Design one lever that serves six places on the pole shaft of a circuit breaker. The shaft is a hexagon, 14.287 mm across flats, and swings 47° in about 30 ms.

From the shaft's axis, with angles counted from a corner of the hexagon, the lever holds two 5.95 mm pins, both at 24 mm: one at 89°, one at 123°. At the poles the first pin drives a contact link. The second takes the closing toggle at the middle pole; at an outer pole the lever's end there, 6.5 mm in radius, works a switch flap. The sixth lever sits 60° further round, holds the opening spring's pin at 123° and lands with its flank on a rubber stop.

At the middle pole two levers share a pin, so their holes must line up. The toggle's estimated 20 N·m puts about 420 N on each of them. Behind the axis there is 14 mm of room at the tightest place. Volume: 60,000 a year.

One blank for all six places is worth having at 60,000 a year. Its hexagonal hole makes that possible, because the same lever can be pushed onto the shaft 60° further round. The hole is 14.37 mm across flats, 0.08 mm over the bar.

I blank it from 3.04 mm S355, which can be welded to the shaft. The hub's radius of 12.5 mm leaves 4.2 mm of steel outside the hexagon's corners and clears the pocket behind it by 1.5 mm.

Both eyes are 6.0 mm, with 3.5 mm of metal round them. The toggle's share presses on the hole with 420 / (6 × 3.04) = 23 MPa, which is little for this steel. Welding moves the levers slightly, so the eyes are drilled and reamed in line only when all levers are on the shaft. A pin then slips through a pair by hand. Zinc plating comes last, on the complete shaft.

The model, in CadQuery:

```python
"""Crank."""

from math import asin, atan2, cos, degrees, dist, radians, sin
import cadquery as cq


def polar(centre, radius, angle):
    return centre[0] + radius * cos(radians(angle)), centre[1] + radius * sin(radians(angle))


def heading(a, b):
    return degrees(atan2(b[1] - a[1], b[0] - a[0]))


SHEET = 3.04
PIN = 6
EYE = 6.5  # radius of a link's end
SHAFT_AT = (-106, 110)
SHAFT_AF = 14.287
CRANK_R, CRANK_HUB = 24, 12.5
LINK_ARM, TOGGLE_ARM = 89, 123  # directions of a crank's two eyes, contacts open
CRANK_PIN = polar(SHAFT_AT, CRANK_R, LINK_ARM)
TOGGLE_PIN = polar(SHAFT_AT, CRANK_R, TOGGLE_ARM)


def across(x, origin=(0, 0)):
    """The (y, z) plane at x, for a piece whose own origin is the given point."""
    return cq.Workplane("YZ", origin=(x, -origin[0], -origin[1]))


def outline(plane, *stations):
    """A wire bounded anticlockwise by tangents: a station (u, v, r) is an arc about (u, v)."""
    following = stations[1:] + stations[:1]
    normals = [
        heading(a[:2], b[:2]) + degrees(asin((a[2] - b[2]) / dist(a[:2], b[:2]))) - 90
        for a, b in zip(stations, following)
    ]
    wire = plane.moveTo(*polar(stations[0], stations[0][2], normals[-1]))
    for k, (u, v, r) in enumerate(stations):
        if k:
            wire = wire.lineTo(*polar((u, v), r, normals[k - 1]))
        wrap = (normals[k] - normals[k - 1]) % 360
        wire = wire.threePointArc(
            polar((u, v), r, normals[k - 1] + wrap / 2),
            polar((u, v), r, normals[k]),
        )
    return wire.close()


def crank():
    """One eye drives a pole link; the other takes the toggle or the opening spring, or works the switch flap."""
    plate = outline(
        across(0, SHAFT_AT),
        (*SHAFT_AT, CRANK_HUB),
        (*CRANK_PIN, EYE),
        (*TOGGLE_PIN, EYE),
    ).extrude(SHEET)
    pins = across(0, SHAFT_AT).pushPoints([CRANK_PIN, TOGGLE_PIN]).circle(PIN / 2).extrude(SHEET)
    shaft = across(0).polygon(6, 2 * (SHAFT_AF / 2 + 0.04), circumscribed=True).extrude(SHEET)
    return plate.cut(pins).cut(shaft)


result = crank()
```
